A hospital robot's cabinet is shut by leaves that lie flush in its wall, and this is the outer skin of one of them. Seen from above, with the cabinet's centre as datum, the wall bows at 1,200 mm radius through (0, -235) and turns into the side with a corner of 85 mm radius about (120, -144); the next leaf meets this one at x = 0, the fixed side wall begins at y = -186, and leaves are stacked 300 mm apart. Two level ribs, 232 mm apart face to face, will carry it from inside and swing it outward and aside. Between them a stile, a channel of 2 mm ABS, will be bonded behind the free edge, from x = 8 to x = 62 and with its back at y = -221. It must bear a hand's push or pull of 100 N and daily disinfectant; 1,200 a year are wanted.

The leaf is a piece of the cabinet's wall, so its outside simply continues the two given curves. It stops 1 mm short of the centre line, 2 mm short of the side wall, and is 298 mm high, which leaves seams of 2 mm all round.

I form it from ABS sheet over a raised tool and trim it square. With no undercut and no features of its own, the shape releases easily, and the ribs can be bonded on. The wall is 3 mm. Taken as a flat strip 191 mm wide between ribs 232 mm apart, 100 N at mid-height gives 5,800 N mm on 286 mm³, about 20 MPa, half of what ABS bears. But such a strip would give some 26 mm, at a modulus of 2,300 MPa. The return round the corner, 47 mm deep, stiffens the outer edge; the free edge at the centre line has none, and relies on the stile. With the skin before it, the stile makes a box 13 mm deep with some 8,100 mm⁴, which gives about 1.4 mm under the same load. How the surface stands up to the hospital's disinfectant has to be tested.

CAD program (FreeCAD, mm):

```python
"""Leaf."""

import math
import FreeCAD as App
import Part
from FreeCAD import Vector

HALF_W = 210
HALF_D = 235
FRONT_R, CORNER_R = 1200, 85
SIDE_R = 2000
SKIN, SEAM = 3, 2
TIER = 300
LEAF_Y = -188


def corner_centre():
    """The centre of the corner that is tangent to the front bow and the side bow."""
    x, y = HALF_W - CORNER_R, HALF_D - CORNER_R
    for _ in range(20):
        x = HALF_W - SIDE_R + math.sqrt((SIDE_R - CORNER_R) ** 2 - y * y)
        y = HALF_D - FRONT_R + math.sqrt((FRONT_R - CORNER_R) ** 2 - x * x)
    return Vector(x, y, 0)


def outline(out=0):
    """The plan, so far outside the cabinet's skin."""
    c = corner_centre()
    s, m, f = (c + way.normalize() * (CORNER_R + out) for way in (c - Vector(HALF_W - SIDE_R, 0, 0), Vector(1, 1, 0), c - Vector(0, HALF_D - FRONT_R, 0)))
    half = [(s.x, -s.y), (HALF_W + out, 0), (s.x, s.y), (m.x, m.y), (f.x, f.y), (0, HALF_D + out), (-f.x, f.y), (-m.x, m.y)]
    points = [Vector(x, y, 0) for x, y in half + [(-x, -y) for x, y in half] + half[:1]]
    return Part.Wire([Part.Arc(*points[k:k + 3]).toShape() for k in range(0, 16, 2)])


def plan(out=0):
    return Part.Face(outline(out))


left = SEAM / 2
right = HALF_W
near = -2 * HALF_D
far = LEAF_Y
height = TIER - SEAM

outer = plan().extrude(Vector(0, 0, height))
inner = plan(-SKIN).extrude(Vector(0, 0, height))
strip = outer.cut(inner).translated(Vector(0, 0, -height / 2))
strip = strip.common(Part.makeBox(right - left, far - near, height, Vector(left, near, -height / 2)))

result = strip.removeSplitter()
Part.show(result)
```
